- This part carries a quadcopter's battery and payload under its body, 20 N together and 100 N in a hard landing, spread over its surface.
- It hangs on four pillars, 5 mm across, with M2.5 threads in their lower ends. They stand on a rectangle of 72 mm across by 92 mm along the aircraft.
- The battery lies lengthwise between the pillars. It is up to 50 mm wide, and a 20 mm strap goes round it. Its position along the aircraft is used to set the balance.
- The legs pass 83 mm either side of the centre.
- Outdoor use; 500 a year; every gram counts.

A flat plate does the whole job, so I rout it from 1.6 mm glass-epoxy sheet. At 80 x 110 mm it reaches just past the pillars, with 2.6 mm of sheet beyond each screw hole at the sides.

Ten slots of 44 x 4.5 mm run lengthwise, in five columns 14 mm apart. The outer columns start 25.8 mm from the centre, so a strap rises close beside a 50 mm battery. Their length lets a 20 mm strap shift by 24 mm to balance the aircraft. The inner columns suit narrower packs and save weight.

A cross slot of 62 x 3 mm makes the middle the weakest section, with 18 mm of sheet left. Taken as a beam over 92 mm, it sees 100 x 92/8/7.7 = 150 MPa, against about 400 MPa for the material.

The model, in CadQuery:

```python
"""Battery tray."""

import cadquery as cq

M25_CLEAR = 2.7
TRAY_SIZE, TRAY_CORNER_R = (80, 110), 9
TRAY_T = 1.6  # stock glass-epoxy sheet
TRAY_SLOT, TRAY_SLOT_Y, TRAY_SLOT_PITCH, TRAY_SLOTS = (44, 4.5), 27, 14, 5
TRAY_CROSS_SLOT = (62, 3)
STANDOFF_GRID = (72, 92)


tray = (
    cq.Workplane("XY")
    .box(*TRAY_SIZE, TRAY_T, centered=(True, True, False))
    .edges("|Z")
    .fillet(TRAY_CORNER_R)
    .faces(">Z")
    .workplane(origin=(0, 0, TRAY_T))
    .rarray(TRAY_SLOT_PITCH, 2 * TRAY_SLOT_Y, TRAY_SLOTS, 2)
    .slot2D(*TRAY_SLOT, angle=90)
    .cutThruAll()
    .faces(">Z")
    .workplane(origin=(0, 0, TRAY_T))
    .slot2D(*TRAY_CROSS_SLOT)
    .cutThruAll()
    .faces(">Z")
    .workplane(origin=(0, 0, TRAY_T))
    .rarray(*STANDOFF_GRID, 2, 2)
    .hole(M25_CLEAR)
)

result = tray
```
